- Mounts a glass code disc on the rear end of a servo motor's shaft.
- Datum: the disc's mounting plane, + towards the motor.
- Disc: 44 mm outside, 16 mm bore, 1 mm thick, on the − side. It is centred by its tracks under a microscope, then bonded.
- Shaft: steel cone 1:10, 11.05 mm across at its end (+3.6), 12 mm at +13.1, where a 20 mm shoulder begins. M4 thread in its end; a flat for clocking, 5 mm off the axis, around +8.1.
- A fixed ring of 24 mm bore surrounds the hub from +11.6 to +14.1.
- 3,000 rpm, up to about 95 °C, no play at any temperature.
- Must come off for service without force on the glass.
- 20,000 a year.

A cone centres without play, so the hub is turned from 6061 bar with a matching 1:10 bore, 10 mm deep. The disc's seat is cut last.

The bore is made 0.03 mm small. The M4 centre screw draws the hub the last 0.3 mm up the cone and leaves it tight. Aluminium outgrows steel by only 11.5 × 12×10⁻⁶ × 75 = 0.01 mm at 95 °C, so the grip stays. An M3 set screw on the flat only fixes the angle.

A cone this slender locks itself. The centre hole is therefore threaded M5: the M4 screw passes through it, and for service an M5 screw in its stead pushes against the shaft's end and jacks the hub off.

The disc lies on a 30 mm flange, 2 mm thick. The nose through its bore is 15.8 mm, which leaves 0.1 mm all round for centring by the tracks. The body is 20 mm across and clears the fixed ring by 2 mm.

The model, in FreeCAD:

```python
"""Encoder hub. Origin: the face that carries the disc. The centre screw draws its conical bore onto the shaft; the set screw only clocks it."""

import FreeCAD as App
import Part
from FreeCAD import Vector

LEAD = 0.5  # lead-in chamfers
STUB_D = 12
STUB_TAPER = 10
STUB_Z = 35
HUB_D, HUB_TOP_Z, HUB_BORE_L, HUB_FLANGE_D, HUB_FLANGE_T, SET_SCREW_Z = 20, 34.5, 10, 30, 2, 30
HUB_NOSE_D = 15.8  # leaves room to centre the disc by its tracks
HUB_DRAW = 0.3  # the centre screw, at 2 Nm, draws the hub this far up the cone, to its place
HUB_JACK_D = 5  # the M4 centre screw passes through this thread; for service, an M5 screw in its stead jacks the hub off the cone
DISC_T = 1
DISC_Z = 20.9


def profile(points):
    """A closed outline."""
    corners = [Vector(x, 0, z) for x, z in points]
    return Part.Face(Part.makePolygon(corners + corners[:1]))


def stub_r(z):
    """The radius of the shaft's cone at a height above the motor's back, like all the _Z sizes; the disc's mounting plane lies at 21.9."""
    return (STUB_D - (STUB_Z - z) / STUB_TAPER) / 2


def hub_bore():
    """The radii of the hub's cone before it is drawn on: at its mouth and at its floor."""
    return [stub_r(HUB_TOP_Z - HUB_DRAW - depth) for depth in (LEAD, HUB_BORE_L)]


top, (r, small) = HUB_TOP_Z - DISC_Z - DISC_T, hub_bore()
hub = profile([(HUB_JACK_D / 2, -DISC_T), (HUB_NOSE_D / 2 - 0.3, -DISC_T), (HUB_NOSE_D / 2, 0.3 - DISC_T), (HUB_NOSE_D / 2, 0), (HUB_FLANGE_D / 2, 0), (HUB_FLANGE_D / 2, HUB_FLANGE_T), (HUB_D / 2, HUB_FLANGE_T),
               (HUB_D / 2, top - LEAD), (HUB_D / 2 - LEAD, top), (r + LEAD, top), (r, top - LEAD), (small, top - HUB_BORE_L), (HUB_JACK_D / 2, top - HUB_BORE_L)]).revolve(Vector(0, 0, 0), Vector(0, 0, 1), 360)
set_screw = Part.makeCylinder(3 / 2, HUB_D, Vector(0, 0, SET_SCREW_Z - DISC_Z - DISC_T), Vector(1, 0, 0))

result = hub.cut(set_screw)
Part.show(result)
```
